Thirty moulded blocks are pushed in a row on a square bar, and each must stand on the line of its own film. Their gaps would let them wander. Design the piece that places them along the bar.

Datum: the front hanger's rear face, level with the blocks' lower edges; y back along the bar, z up, in mm.

- Blocks: middles at y 21.55, then every 15. Each is 14.6 wide, with 0.4 to the next. They are hollow and open below, 10.6 wide inside, with at least 15 of free depth beside the bar.
- Hangers: two plates 2 thick, their facing sides at y 0 and 481. Each has a slot right through, 2.2 wide and 5.2 high, its top at z -0.2. A side plate lies flat against the front hanger's outer face.

The piece goes in from below before the hangers are pushed on. It bears only the sideways push of a thumb. 300 a year.

If the blocks closed up, 29 gaps of 0.4 would shift the last one by 11.6 mm. So each block gets a stop of its own and none relies on its neighbour.

A comb does this in one piece, laser cut from 2 mm stainless steel. The laser places all 30 teeth in one run, and a flat part needs no further forming. Each tooth is 10.4 wide, so a block can move no more than 0.1 either way on it, and with the comb's own 0.1 of play no more than 0.2 from its line. The teeth rise 5 mm from the spine, with corners rounded to 1.5 to find their way into the blocks.

The spine is 5 mm high and lies 0.3 below the blocks' edges, so only the teeth touch them. At each end it runs on as a tab into the hanger's slot. The tabs are 1.8 long and stay inside the 2 mm plates, clear of the side plate. Shoulders above them meet the hangers' faces, 480.9 apart in a space of 481, and fix the comb lengthwise.

The model, in CadQuery:

```python
"""Finger comb left."""

import cadquery as cq

BANK_Y = 77
LANE_PITCH = 15
TRACK_OFFSET, POCKET_OFFSET = 1.7, 1.25  # of a track from the middle of its lane; of pockets and cover film from the middle of their tape
FILM_OFFSET = TRACK_OFFSET + POCKET_OFFSET
LANES = 30
TAKEUP_Y0 = 58
HANGER_Y, HANGER_T = 541, 2
FINGER_WALL = 2
FINGER_BLOCK_Z0 = -12.5
FINGER_GAP = 0.4
COMB_X, COMB_T, COMB_SPINE, COMB_TOOTH, COMB_PLAY = -10, 2, 5, 5, 0.1
COMB_Z = FINGER_BLOCK_Z0 - 0.3

FILM_Y = [BANK_Y + (lane + 0.5) * LANE_PITCH - FILM_OFFSET for lane in range(LANES)]


def make_teeth(middles, width, radius):
    """Teeth that stand on the spine, with their tips rounded."""
    return (
        cq.Workplane("YZ", origin=(COMB_X, 0, 0))
        .pushPoints([(-y, COMB_Z + COMB_TOOTH / 2) for y in middles])
        .rect(width, COMB_TOOTH)
        .extrude(COMB_T / 2, both=True)
        .edges("|X and >Z")
        .fillet(radius)
    )


def make_finger_comb_left():
    """Lies between the two hangers. A tooth enters each finger block from below, and places it on its film's line wherever its neighbours stand.
    Drawn from the bar's middle line, with y running forward: the brief's datum lies at y -60, z -12.5."""
    front, rear = TAKEUP_Y0 + HANGER_T, HANGER_Y - COMB_PLAY
    tab = HANGER_T - 2 * COMB_PLAY
    half = (LANE_PITCH - FINGER_GAP) / 2 - FINGER_WALL - COMB_PLAY

    spine = (
        cq.Workplane("YZ", origin=(COMB_X, 0, 0))
        .center(-(front + rear) / 2, COMB_Z - COMB_SPINE / 2)
        .rect(rear - front + 2 * tab, COMB_SPINE)
        .extrude(COMB_T / 2, both=True)
    )
    teeth = make_teeth(FILM_Y, 2 * half, 1.5)
    ends = make_teeth([front + COMB_SPINE / 2, rear - COMB_SPINE / 2], COMB_SPINE, 1)
    return spine.union(teeth).union(ends)


result = make_finger_comb_left()
```
